- Joins the front and rear halves of a sewer carriage's top frame and lets the frame lengthen by 100 mm.
- Datum: the axis of a horizontal M8 bolt that fixes it in the rear rail; distances run forward.
- Rear rail: square bore of 21 mm, mouth at +43.
- Front rail: the same bore, mouth at +84 closed and +184 open. An M8 lock bolt, 16 mm inside that mouth, presses on a corner of this piece.
- Room inside the two rails: from −92 to +318 when closed.
- Load: up to 2.7 kN along it, estimated for a guide wheel that catches.
- It slides by hand, in sewage and grit.
- 60 a year.

The piece has to slide in a 21 mm square bore and carry 2.7 kN, so stock 304 tube of 20 × 20 × 1.5 does the job, sawn to length and drilled once. It leaves 0.5 mm on each side for grit.

The length is 270 mm. The front end is at +238, so 54 mm still stand in the front rail when the frame is fully open, and the lock bolt presses 38 mm from the end. The rear end is at −32, which puts 75 mm in the rear rail.

The bolt hole is 8.5 mm through both walls. There about 81 mm² of section remain, and 2.7 kN gives 33 MPa. The bolt bears on two walls of 1.5: 2,700 / (8 × 3) = 113 MPa, still well under the 205 MPa at which even annealed 304 yields.

The model, in build123d:

```python
"""Top inner rail. Z runs forward from its rear end, and X points up; the datum bolt's axis is at z = 32."""

from build123d import *

INNER, SLEEVE, CARRIER = 20, 25, 30  # square tubes that slide in each other; ASTM A554, cold-formed and not annealed
WALL = {INNER: 1.5, SLEEVE: 2, CARRIER: 2}
TUBE_R = 2.5
PLAY = (SLEEVE - INNER) / 2 - WALL[SLEEVE]  # on each side of a sliding tube
VENT_D = 3
CLEAR = {4: 4.5, 5: 5.5, 6: 6.6, 8: 8.5, 10: 10.5, 12: 12.5}  # holes for bolts
POST_X, POST_Y = 215, 37.5
CARRIER_Z = 319
TOP_Z = 417
RAIL_Y = 119
SIDES = (-1, 1)
FRONT_CROSS_L, REAR_CROSS_L = 209, 214
CROSS_LOCK_Y = 91
FRONT_CROSS_LOCKS = [(FRONT_CROSS_L / 2 - CROSS_LOCK_Y, 1, -1), (FRONT_CROSS_L / 2 + CROSS_LOCK_Y, -1, 1)]  # the far one, underneath
REAR_CROSS_LOCKS = [(REAR_CROSS_L / 2 - CROSS_LOCK_Y, -1, 1), (REAR_CROSS_L / 2 + CROSS_LOCK_Y, -1, -1)]  # the near one, underneath
TRACK_TUBE_L = RAIL_Y + SLEEVE / 2
RAIL_SLEEVE_L = 263
INNER_RAIL_L = 305
RAIL_LOCK = (16, 1, 1)  # distance from the tube's mouth, and which corner
FOOT_PIN_Y = 18
FOOT_PIN_HOLE = 3.2
POST_L = 293
POST_WALL = 2
POST_HOLES = (22.5, 82.5)
STOP_Z = 290
BUSH_HOLE_D = 14
POST_SLEEVE_L = 184  # to the middle of the mitre
POST_SLEEVE_Z = TOP_Z - POST_SLEEVE_L
INDEX_PITCH = 36
POST_SLEEVE_HOLES = [CARRIER_Z - POST_SLEEVE_Z + k * INDEX_PITCH for k in (-1, 0, 1)]
POST_LOCK_AT = 18
FRONT_RAIL_L, REAR_RAIL_L = 244, 145
TOP_LOCK_AT = 16
TOP_BOLT_X = -113
TOP_INNER_X, TOP_INNER_L = -145, 270
TIE_L = 2 * POST_Y - SLEEVE
FRONT_CARRIER_L, REAR_CARRIER_L = 180, 200
BAR_DRAIN_Y, BAR_DRAIN_D = 72, 5
WELD_BUSH_HOLE = 11
ARM_BOLT_Y = 71
SPARE_HOLE_Y = 41
ARM_Y, ARM_END_Y, ARM_WALL, ARM_R = 1, 158, 3, 3.5  # a tube of 25
ARM_L = ARM_END_Y - ARM_Y
ARM_LOCK_Y = 78
EXTENSION_LOCK_Y = 138
X, Y, Z = Vector(1, 0, 0), Vector(0, 1, 0), Vector(0, 0, 1)
UP = (Align.CENTER, Align.CENTER, Align.MIN)


def place(origin, z_dir, x_dir=None):
    return Location(Plane(origin, x_dir=x_dir, z_dir=z_dir))


def lock_seat(at, x, y):
    """On a sleeve's corner, with Z pointing out of it."""
    return place((x * SLEEVE / 2, y * SLEEVE / 2, at), (x, y, 0), Z)


def square_tube(size, length, wall=None, corner=TUBE_R, mitre=False, cross_holes=(), wall_holes=(), locks=()):
    """A tube along Z. Holes are (place on the axis, direction, diameter), through both walls or one."""
    wall = wall or WALL[size]
    with BuildPart() as tube:
        with BuildSketch():
            RectangleRounded(size, size, corner)
            RectangleRounded(size - 2 * wall, size - 2 * wall, corner - wall, mode=Mode.SUBTRACT)
        extrude(amount=length + size * mitre)
        if mitre:
            split(bisect_by=Plane((0, 0, length), z_dir=(-1, 0, 1)), keep=Keep.BOTTOM)
        for at, way, d in cross_holes:
            with Locations(place(at, way)):
                Cylinder(d / 2, 2 * size, mode=Mode.SUBTRACT)
        for at, way, d in wall_holes:
            with Locations(place(at, way)):
                Cylinder(d / 2, size, align=UP, mode=Mode.SUBTRACT)
        for lock in locks:
            with Locations(lock_seat(*lock)):
                Cylinder(CLEAR[8] / 2, size, mode=Mode.SUBTRACT)
    return tube.part


def cross_sleeve(length, locks):
    """Y points down; the feet's pins come in from above."""
    pins = [((0, 0, length / 2 + side * POST_Y + k * FOOT_PIN_Y), -Y, FOOT_PIN_HOLE) for side in SIDES for k in SIDES]
    return dict(size=SLEEVE, length=length, wall_holes=pins, locks=locks)


def carrier_tube(length):
    """X points to the posts and Y down."""
    holes = [(ARM_BOLT_Y, -Y, WELD_BUSH_HOLE), (ARM_LOCK_Y, Y, WELD_BUSH_HOLE), (POST_Y, -X, WELD_BUSH_HOLE), (SPARE_HOLE_Y, -Y, CLEAR[8])]
    return dict(size=CARRIER, length=length, wall_holes=[((0, 0, length / 2 + side * y), way, d) for side in SIDES for y, way, d in holes])


def carrier_block(carrier_length):
    """Z runs inward from its open end; X points to the bar."""
    return dict(size=CARRIER, length=carrier_length / 2 - POST_Y - SLEEVE / 2 - PLAY, wall_holes=[((0, 0, carrier_length / 2 - BAR_DRAIN_Y), X, BAR_DRAIN_D)])


def post_sleeve(side):
    return dict(
        size=SLEEVE, length=POST_SLEEVE_L, mitre=True, cross_holes=[((0, 0, z), X, CLEAR[8]) for z in POST_SLEEVE_HOLES],
        wall_holes=[((0, 0, STOP_Z - POST_SLEEVE_Z), Y * -side, WELD_BUSH_HOLE)], locks=[(POST_LOCK_AT, 1, side)])


TUBES = {
    "front_cross_sleeve": cross_sleeve(FRONT_CROSS_L, FRONT_CROSS_LOCKS),
    "rear_cross_sleeve": cross_sleeve(REAR_CROSS_L, REAR_CROSS_LOCKS),
    "track_tube": dict(size=INNER, length=TRACK_TUBE_L),
    "rail_sleeve": dict(size=SLEEVE, length=RAIL_SLEEVE_L, locks=[RAIL_LOCK]),
    "inner_rail": dict(size=INNER, length=INNER_RAIL_L),
    "front_post": dict(size=INNER, length=POST_L, wall=POST_WALL, wall_holes=[((0, 0, z), way, d) for z in POST_HOLES for way, d in ((Y, BUSH_HOLE_D), (-Y, CLEAR[10]))]),
    "rear_post": dict(size=INNER, length=POST_L, wall=POST_WALL, cross_holes=[((0, 0, z), Y, CLEAR[10]) for z in POST_HOLES]),
    "right_post_sleeve": post_sleeve(-1),
    "left_post_sleeve": post_sleeve(1),
    "near_top_rail": dict(size=SLEEVE, length=FRONT_RAIL_L, mitre=True, locks=[(TOP_LOCK_AT, 1, 1)]),
    "far_top_rail": dict(size=SLEEVE, length=FRONT_RAIL_L, mitre=True, locks=[(TOP_LOCK_AT, 1, -1)]),
    "rear_top_rail": dict(size=SLEEVE, length=REAR_RAIL_L, mitre=True, cross_holes=[((0, 0, REAR_RAIL_L - POST_X - TOP_BOLT_X), Y, CLEAR[8])]),
    "top_inner_rail": dict(size=INNER, length=TOP_INNER_L, cross_holes=[((0, 0, TOP_BOLT_X - TOP_INNER_X), Y, CLEAR[8])]),
    "top_tie": dict(size=SLEEVE, length=TIE_L, wall_holes=[((0, 0, TIE_L / 2), Y, VENT_D)]),  # vent underneath
    "front_carrier_tube": carrier_tube(FRONT_CARRIER_L),
    "rear_carrier_tube": carrier_tube(REAR_CARRIER_L),
    "front_carrier_block": carrier_block(FRONT_CARRIER_L),
    "rear_carrier_block": carrier_block(REAR_CARRIER_L),
    "guide_arm": dict(size=SLEEVE, length=ARM_L, wall=ARM_WALL, corner=ARM_R, wall_holes=[((0, 0, EXTENSION_LOCK_Y - ARM_Y), -Y, WELD_BUSH_HOLE)]),
}

result = square_tube(**TUBES['top_inner_rail'])
```
